Wheel centre for a toy robot car, 20,000 a year. All z values run outward from the wheel's middle plane.

It mounts on a plastic shaft 5.4 mm in diameter with two flats 3.7 apart, both measured at its shoulder; from there to its end, shaft and flats narrow by 0.6° a side. The shaft's shoulder is at z −13.8 and its end at z −5.3, with a 1.6 mm hole for a 1.9 mm tapping screw. The gearbox behind has a ring up to z −14.2 round the shaft, a boss of 4.4 mm at 12 mm radius up to z −12.6, and screw heads at 22 mm radius, also up to z −12.6.

The rubber tyre sits on a diameter of 49.6, 17.4 wide, between flanges of 53. Inside, it has two opposite slots across its beads, 2.2 wide and 0.9 deep.

The wheel carries 21 N and turns with up to 0.06 N m. It must not work loose, yet has to come off for repair.

Two things settle the shape: a tyre seat in the middle plane, and a shaft that ends well inboard of it. A hub tube of 15.6 mm reaches back to the shoulder, passing the gearbox's boss at 2 mm. The part is injection moulded in ABS.

The socket is 0.02 mm tighter than the shaft and drafted, so it grips when pushed on. A screw through its end wall, deep in the hub, keeps it there and can be undone from outside.

A solid hub would sink as it cools. The socket is therefore an 8.6 mm boss inside the tube, joined to it by a 2 mm floor.

Five spokes, 3.2 mm thick, lie near the outer face. Behind each stands a 2.4 mm rib from hub to barrel, which carries the 21 N to the inboard hub. Two ribs across the seat, 0.9 mm high, engage the tyre's slots and drive it: 0.06 / 0.025 = 2.4 N.

CAD program (CadQuery, mm):

```python
"""Rim."""

import math
import cadquery as cq

DRAFT = 0.6
SLOPE = math.tan(math.radians(DRAFT))
RIM_D, RIM_W, RIM_BORE, FLANGE_T = 53, 21, 44.4, 1.8
BEAD_D = 49.6
SEAT_RIB = (2.2, 0.9)
SPOKES, SPOKE_T, SPOKE_SUNK, SPOKE_TIP, SPOKE_VALLEY, SPOKE_RIB = 5, 3.2, 1.3, 4.8, 10, 2.4
HUB_D, HUB_BORE, HUB_RECESS, HUB_END = 15.6, 12.2, 14, -13.8
SOCKET_BOSS, SOCKET_GRIP, SOCKET_TOP = 8.6, 0.02, -3.3  # the wheel goes on with about 80 N
CASE_CLEAR = 2.1
SHAFT_D, SHAFT_AF, SHAFT_L = 5.4, 3.7, 8.5  # TT wheel shaft


def double_flat(workplane, d, flats):
    r, y = d / 2, flats / 2
    x = math.sqrt(r**2 - y**2)
    return (
        workplane.moveTo(-x, -y)
        .lineTo(x, -y)
        .threePointArc((r, 0), (x, y))
        .lineTo(-x, y)
        .threePointArc((-r, 0), (-x, -y))
        .close()
    )


SPOKE_FACE = RIM_W / 2 - SPOKE_SUNK
SPOKE_BACK = SPOKE_FACE - SPOKE_T


def seat_ribs():
    """Ribs across the rim's seat, which drive the tyre's beads."""
    width, height = SEAT_RIB
    inner, outer = BEAD_D / 2 - height, BEAD_D / 2 + height
    root = width / 2
    tip = root - 2 * height / math.tan(math.radians(85))
    rib = (
        cq.Workplane("XY")
        .polyline([(inner, -root), (outer, -tip), (outer, tip), (inner, root)])
        .close()
        .extrude(RIM_W / 2 - FLANGE_T + 0.2, both=True)
    )
    return rib.union(rib.rotate((0, 0, 0), (0, 0, 1), 180))


half, lip, bore, bead = RIM_W / 2, RIM_D / 2, RIM_BORE / 2, BEAD_D / 2
hub, hollow, boss = HUB_D / 2, HUB_BORE / 2, SOCKET_BOSS / 2
run = SPOKE_BACK - HUB_END

points = []
valley = (SPOKE_VALLEY * math.cos(math.pi / SPOKES), SPOKE_VALLEY * math.sin(math.pi / SPOKES))
for k in range(SPOKES):
    turn = math.radians(k * 360 / SPOKES)
    c, s = math.cos(turn), math.sin(turn)
    points += [(x * c - y * s, x * s + y * c) for x, y in ((bore + 1, -SPOKE_TIP / 2), (bore + 1, SPOKE_TIP / 2), valley)]
reach = SPOKE_VALLEY + 1
star = (
    cq.Sketch()
    .polygon(points + points[:1])
    .vertices(cq.selectors.BoxSelector((-reach, -reach, -1), (reach, reach, 1)))
    .fillet(2)
    .reset()
)
rim = cq.Workplane("XY", origin=(0, 0, SPOKE_BACK)).placeSketch(star).extrude(SPOKE_T, taper=2)

rib_side = (
    cq.Workplane("XZ")
    .polyline([(0, SPOKE_BACK), (0, 4 - half), (hub, 4 - half), (bore + 1, 7 - half), (bore + 1, SPOKE_BACK)])
    .close()
    .extrude(SPOKE_RIB, both=True)
)
rib = (
    cq.Workplane(cq.Plane((0, 0, SPOKE_BACK), (1, 0, 0), (0, 0, -1)))
    .center((hub + bore) / 2, 0)
    .rect(bore - hub + 2, SPOKE_RIB)
    .extrude(run, taper=DRAFT)
    .intersect(rib_side)
    .edges()
    .filter(lambda e: e.Length() > SPOKE_RIB * 2 and e.BoundingBox().zmax < 0)
    .fillet(0.8)
)
for k in range(SPOKES):
    rim = rim.union(rib.rotate((0, 0, 0), (0, 0, 1), k * 360 / SPOKES))

profile = [
    (bore, SPOKE_BACK), (bore + 0.25, -half + 1), (bore + 1.2, -half), (lip, -half),
    (lip, -half + FLANGE_T - 0.1), (bead, -half + FLANGE_T), (bead, half - FLANGE_T),
    (lip, half - FLANGE_T + 0.1), (lip, half), (bore + 1.2, half), (bore + 0.1, half - 1),
]
barrel = cq.Sketch().polygon(profile + profile[:1]).vertices("<Y or >Y").fillet(0.6).reset()
rim = rim.union(cq.Workplane("XZ").placeSketch(barrel).revolve(360, (0, 0, 0), (0, 1, 0)))
rim = rim.union(
    cq.Workplane("XZ")
    .polyline([(0, HUB_END), (hub - 0.8, HUB_END), (hub - run * SLOPE, HUB_END + 0.6), (hub, SPOKE_BACK), (0, SPOKE_BACK)])
    .close()
    .revolve(360, (0, 0, 0), (0, 1, 0))
)
rim = rim.union(seat_ribs())

rim = rim.cut(
    cq.Workplane("XZ")
    .polyline([
        (0, SOCKET_TOP), (boss - 0.1, SOCKET_TOP), (boss, HUB_END + 2), (hollow - run * SLOPE, HUB_END + 2),
        (hollow, SPOKE_FACE - 2), (HUB_RECESS / 2 - 0.3, SPOKE_FACE - 2), (HUB_RECESS / 2, SPOKE_FACE), (0, SPOKE_FACE),
    ])
    .close()
    .revolve(360, (0, 0, 0), (0, 1, 0))
)
hub_end = cq.Workplane("XY", origin=(0, 0, HUB_END))
socket = double_flat(hub_end, SHAFT_D - SOCKET_GRIP, SHAFT_AF - SOCKET_GRIP).extrude(SHAFT_L + 0.2, taper=DRAFT)
rim = rim.cut(socket).cut(hub_end.circle(CASE_CLEAR / 2).extrude(run))
rim = rim.edges(
    cq.selectors.BoxSelector((-boss, -boss, HUB_END - 0.1), (boss, boss, HUB_END + 0.1), boundingbox=True)
).chamfer(0.4)

result = rim
```
